Two of these carry a wet wafer cassette, one at each side; 120 a year. They dip close to acid and touch the cassette.

Datum: gripper's middle plane and the underside of the jaw's metal foot; y outward, z up, jaws shut.

- Foot: 34 mm long, y 30.5 to 55, with M5 threads at 9 mm either side of centre, y 49. It should sit in the jaw. Above z 12.5 the space is taken.
- A 0.6 mm film lies between foot and jaw.
- Screws clamp steel sleeves to the foot, not the jaw. Sleeves are 8 mm in diameter and 7 mm long overall, with heads 16 × 4 mm that must lie flush below.
- Cassette: flange edge at y 115. Under it goes a round lip of 14 mm diameter, its end at y 110 and its axis at z -34.
- Each jaw lifts 20 N and presses inward with 30 N.

PTFE resists the baths and can't scratch the cassette, but it creeps. The stresses must stay very low, and no screw may squeeze it.

I mill the jaw from one block. The body is 118 mm long and 18 mm thick, from y 35 to 126. A pocket 11.6 mm deep takes film and foot, so the foot's sides keep the jaw square. Under it 6.4 mm remains; the recesses for the sleeve heads go 4.1 mm into that, and the jaw hangs on the 2.3 mm left. The heads press it with about 0.4 MPa. The sleeves leave 3 mm between foot and heads. Recesses only as deep as the 4 mm heads would leave 2.4 mm, and film and PTFE would fill the 3 mm exactly: cut a little thick, the PTFE would be squeezed. So the 2.3 mm is held to +0/−0.1, and the jaw hangs with 0.1 to 0.2 mm of play.

An 8 mm leg goes down at the outer end. Its inner face at y 118 clears the flange by 3 mm, and the lip stands 8 mm in from it. The 30 N grip acts 27 mm below the body, which is 0.8 Nm, and the 20 N lift acts 9.5 mm in from the leg's middle, which adds 0.2 Nm: 1 Nm on 118 × 8 mm is 0.8 MPa.

The leg's lower corners slope in to the lip, and the body's top edges are rounded by 2 mm.

The model, in OpenSCAD:

```openscad
// Jaw.

$fn = 96;

eps = 0.01;

PLAY = 0.1;
INSIDE_R = 3.5;  // inside corners that a 6 mm cutter leaves
EDGE_R = 2;
JAW_L = 118;
JAW_T = 18;
JAW_LEG = 8;
JAW_R = 4;
JAW_IN = 35;
JAW_OUT = 126;
JAW_TOP = -71;  // its top, the leg's ends and its point
JAW_END = -110;
JAW_TIP = -125.5;
LIP_D = 14;
LIP_H = 8;
LIP_Z = -116;
FILM = 0.6;
FOOT_L = 34;
FOOT_OUT = 55;
FOOT_BOTTOM = -82;
JAW_SCREWS = [[-9, 49], [9, 49]];
SLEEVE_D = 8;  // the jaws' screws clamp these, and not the PTFE
SLEEVE_HEAD = 16;
SLEEVE_HEAD_T = 4;

under = JAW_TOP - JAW_T;

// Holes that go up from z.
module drill(points, z, d, depth) {
    for (p = points)
        translate([p[0], p[1], z - eps])
            cylinder(d = d, h = depth + eps);
}

module rounded_rectangle(l, w, r) {
    offset(r = r)
        square([l - 2 * r, w - 2 * r], center = true);
}

// One upright corner of the block, with its top edge rounded.
module corner() {
    rotate_extrude()
        polygon(concat(
            [[0, JAW_TIP], [JAW_R, JAW_TIP]],
            [for (i = [0 : 24])
                [JAW_R - EDGE_R + EDGE_R * cos(i * 90 / 24),
                 JAW_TOP - EDGE_R + EDGE_R * sin(i * 90 / 24)]],
            [[0, JAW_TOP]]
        ));
}

module block() {
    hull()
        for (x = [-1, 1], y = [JAW_IN + JAW_R, JAW_OUT - JAW_R])
            translate([x * (JAW_L / 2 - JAW_R), y, 0])
                corner();
}

// What is cut off below the leg's slopes, which run from its point to its ends.
module slopes() {
    run = (JAW_L - LIP_D) / 2;
    rise = JAW_END - JAW_TIP;
    for (side = [0, 1])
        mirror([side, 0, 0])
            translate([0, JAW_OUT + eps, 0])
                rotate([90, 0, 0])
                    linear_extrude(JAW_OUT)
                        polygon([
                            [LIP_D / 2 - run, JAW_TIP - rise],
                            [JAW_L / 2 + run, JAW_TIP - rise],
                            [JAW_L / 2 + run, JAW_END + rise]
                        ]);
}

// The far jaw; the near one is the same piece turned round. Its lip goes under the cassette's flange.
// Here z 0 lies 82 mm above the underside of the jaw's foot.
module jaw() {
    difference() {
        union() {
            difference() {
                block();
                translate([-JAW_L / 2 - eps, JAW_OUT - JAW_LEG - JAW_OUT, under - JAW_L])
                    cube([JAW_L + 2 * eps, JAW_OUT, JAW_L]);
                slopes();
            }
            translate([0, JAW_OUT - JAW_LEG + eps, LIP_Z])
                rotate([90, 0, 0])
                    cylinder(d = LIP_D, h = LIP_H + eps);
        }
        translate([0, 0, FOOT_BOTTOM - FILM])
            linear_extrude(JAW_TOP - FOOT_BOTTOM + FILM + eps)
                rounded_rectangle(FOOT_L + 0.2, 2 * FOOT_OUT + 0.2, INSIDE_R);
        drill(JAW_SCREWS, under, SLEEVE_D + PLAY, JAW_T);
        drill(JAW_SCREWS, under, SLEEVE_HEAD + 2 * PLAY, SLEEVE_HEAD_T + PLAY);  // leaves 2.3 +0/-0.1, on which the jaw hangs with play
    }
}

jaw();
```
